Background: an air spring is damped by air passing through a capillary between its chamber and a surge tank. This part holds the capillary in the baffle that separates them.

Requirements:
- Capillary: stainless tube, 1.6 mm outside, 60 mm long, held for life with no leak around it.
- Baffle: 5 mm thick, with an M6 tapped hole through it. The part must come out with a spanner, for cleaning.
- Room: above the baffle, stay within 6.5 mm of the hole's axis, because a moving piston passes beside it.
- Load: 0.7 MPa across the part at the very worst, about 20 N.
- Medium: dry air, 5 to 40 °C.
- Quantity: 400 a year.

This is a hollow hexagon screw, turned from C360 brass bar, which cuts cleanly and does not rust in the air circuit.

The bore is 1.65 mm, so the 1.6 mm capillary slides in with a thin, even gap for adhesive. Head and shank together give 12 mm of bonded length, which seals the tube and holds it straight.

The head is 10 mm across flats and 5 mm high. Its corners reach 5.8 mm from the axis, inside the 6.5 mm allowed. The M6 shank is 7 mm long and passes right through the 5 mm baffle. A relief under the head lets the head seat flat. About 3 mm of full thread engages, which is ample for 20 N.

The model, in CadQuery:

```python
"""Damping orifice. A hollow screw that carries the capillary."""

from math import radians, sqrt, tan
import cadquery as cq

JET_THREAD, JET_HEX, JET_HEAD, JET_L, JET_BORE = 6, 10, 5, 7, 1.65
WELL_THREAD = 32
CAP_THREAD = 24
R18, R18_PITCH, R14, R14_PITCH = 9.73, 0.907, 13.16, 1.337  # taper pipe threads R 1/8 and R 1/4, ISO 7-1
PITCH = {3: 0.5, 4: 0.7, 5: 0.8, 6: 1, 8: 1.25, 10: 1.5, 12: 1.75, 16: 2, CAP_THREAD: 1, WELL_THREAD: 1.5, R18: R18_PITCH, R14: R14_PITCH}
RELIEF = {5: (3.7, 2), 6: (4.4, 2), 10: (7.7, 3), CAP_THREAD: (22.4, 2), WELL_THREAD: (29.7, 3)}  # diameter after DIN 76, and width
EDGE = 0.5


def threaded(d, length):
    """A male thread, down from a shoulder at the origin, with its relief and its lead."""
    (relief_d, relief_w), lead = RELIEF[d], 0.7 * PITCH[d]
    return (
        cq.Workplane("XZ")
        .polyline([
            (0, 0),
            (relief_d / 2, 0),
            (relief_d / 2, -relief_w),
            (d / 2, -relief_w),
            (d / 2, -length + lead),
            (d / 2 - lead, -length),
            (0, -length),
        ])
        .close()
        .revolve(360, (0, 0), (0, 1))
    )


def hexagon(across, height):
    """A length of hexagon bar whose corners are turned off at both ends."""
    corner = across / sqrt(3)
    end_r = across / 2 + 0.1
    drop = (corner + EDGE - end_r) * tan(radians(30))
    turned = (
        cq.Workplane("XZ")
        .polyline([
            (0, 0),
            (end_r, 0),
            (corner + EDGE, drop),
            (corner + EDGE, height - drop),
            (end_r, height),
            (0, height),
        ])
        .close()
        .revolve(360, (0, 0), (0, 1))
    )
    return cq.Workplane("XY").polygon(6, 2 * corner).extrude(height).intersect(turned)


head = hexagon(JET_HEX, JET_HEAD)
jet = (
    head.union(threaded(JET_THREAD, JET_L))
    .faces(">Z")
    .workplane()
    .hole(JET_BORE)
)

result = jet
```
